- Carries a loose 34 mm hose conduit through a robot's forearm joint, and serves as the drum for a flat motor cable that winds round it.
- Datum: the rear face of the joint's housing, forward positive.
- Lid, from -8 to 0: holds a lip seal for an 80 mm shaft, which keeps coolant from the cable.
- Cable chamber, 0 to 26: the cable's rubber clamp fits a 56 mm drum.
- Steel sleeve, 26 to 60: bore 54 mm. It turns with the pipe and must drive it.
- Beyond it, a bearing and then the forearm's root, both with 54 mm bores; the root ends at 115.
- Free passage: 50 mm.
- Motion: ±190° at 430°/s. Temperature: 5 to 40 °C.
- 2,000 a year.

Seal track, cable drum and hose passage all turn together, so one pipe does all three. It is turned from 6061-T6 tube with a 50 mm bore right through.

The rear flange is 80 mm across and 8 long, for the seal. Bare aluminium would wear under the lip, so the pipe is hard anodised to 40 µm, with its two seats masked. Ahead of it the drum is 56 mm for the 26 mm of the chamber. The seal goes on over the flange's rear edge, and a seal of this size wants a lead-in from about 75.5 mm. A plain 0.5 mm chamfer would start at 79 mm, 3.5 mm too wide, and could fold or cut the lip. So the edge is coned at 30° from 75.5 mm, which takes 3.9 mm of the flange's length. The lip runs about 5 mm from the rear face, on the full 80 mm.

The next 20 mm are 54.09 mm and press into the steel sleeve. The squeeze stresses the 2 mm wall to about 0.09 / 54 × 69,000 = 115 MPa, well below yield. Aluminium shrinks more than steel, but 25 K of cooling costs only about 0.016 mm of the 0.09.

The last 69 mm are 53.94 mm, so they slide through the bearing and into the forearm's root, and end flush with its inner face.

CAD program (build123d, mm):

```python
"""Pipe through the forearm joint. Z points forward from the flange's rear face, which lies at -8 from the brief's datum."""

from build123d import *

FOREARM = 640
LEAD = 0.5
PLAY = 0.02
BARREL_X = (81, 142, 183)
LID_T = 8
CHAMBER_X = 107
PASSAGE = 50
J4_PIPE_D = 54
ROOT_X = -456
ROOT_T = 12
WAYS = {"+X": Plane.YZ, "-Y": Plane.XZ, "+Z": Plane.XY, "-X": -Plane.YZ, "+Y": -Plane.XZ, "-Z": -Plane.XY}


def sign(way):
    return -1 if isinstance(way, str) and way[0] == "-" else 1


def local(way, spot):
    """A spot in the coordinates of the plane that looks that way."""
    return (spot[0], -spot[1], *spot[2:]) if isinstance(way, str) and way in ("-X", "+Y", "-Z") else tuple(spot)


def plane(way, level=0):
    return (WAYS[way] if isinstance(way, str) else way).offset(sign(way) * level)


def outline(way, level, corners):
    """A face through corners (a, b) or (a, b, radius)."""
    corners = [local(way, c) for c in corners]
    if sum(a[0] * b[1] - a[1] * b[0] for a, b in zip(corners, corners[1:] + corners[:1])) < 0:
        corners.reverse()
    with BuildSketch(plane(way, level)) as sketch:
        Polygon(*[c[:2] for c in corners], align=None)
        for a, b, radius in (c for c in corners if len(c) > 2 and c[2]):
            fillet(sketch.vertices().sort_by_distance((a, b, 0))[0], radius)
    return sketch.sketch.face()


def revolved(profile):
    """A solid about z from (radius, z) corners."""
    with BuildPart() as body:
        revolve(outline("-Y", 0, profile), Axis.Z)
    return body.part


def turned(outside, inside=0, lead=LEAD):
    """A stepped round body from z = 0: (diameter, length) outside and inside, or one bore right through. Outer corners are chamfered."""
    def steps(rows):
        z, points = 0, []
        for d, length in rows:
            points += [(d / 2, z), (d / 2, z + length)]
            z += length
        return points

    inside = inside if isinstance(inside, list) else [(inside, sum(length for _, length in outside))]
    corners = [Vector(p) for p in steps(outside) + steps(inside)[::-1]]
    profile = []
    for before, here, after in zip(corners[-1:] + corners, corners, corners[1:] + corners[:1]):
        into, onward = here - before, after - here
        size = min(lead, into.length / 3, onward.length / 3)
        if size and here.X and into.cross(onward).Z > 0:
            profile += [here - into.normalized() * size, here + onward.normalized() * size]
        else:
            profile.append(here)
    return revolved([(p.X, p.Y) for p in profile])


with BuildPart() as pipe:
    add(turned([(80, LID_T), (J4_PIPE_D + 2, CHAMBER_X - BARREL_X[0]), (J4_PIPE_D + 0.09, 20),
                (J4_PIPE_D - 3 * PLAY, FOREARM + ROOT_X + ROOT_T - CHAMBER_X - 20)], PASSAGE))
    # the seal's lead-in: 30 degrees, from 75.5 across at the rear face to 80 at z = 3.9; the cutter runs past the metal at both ends
    add(revolved([(37, -1.3), (40.75, 5.2), (40.75, -1.3)]), mode=Mode.SUBTRACT)

result = pipe.part
```
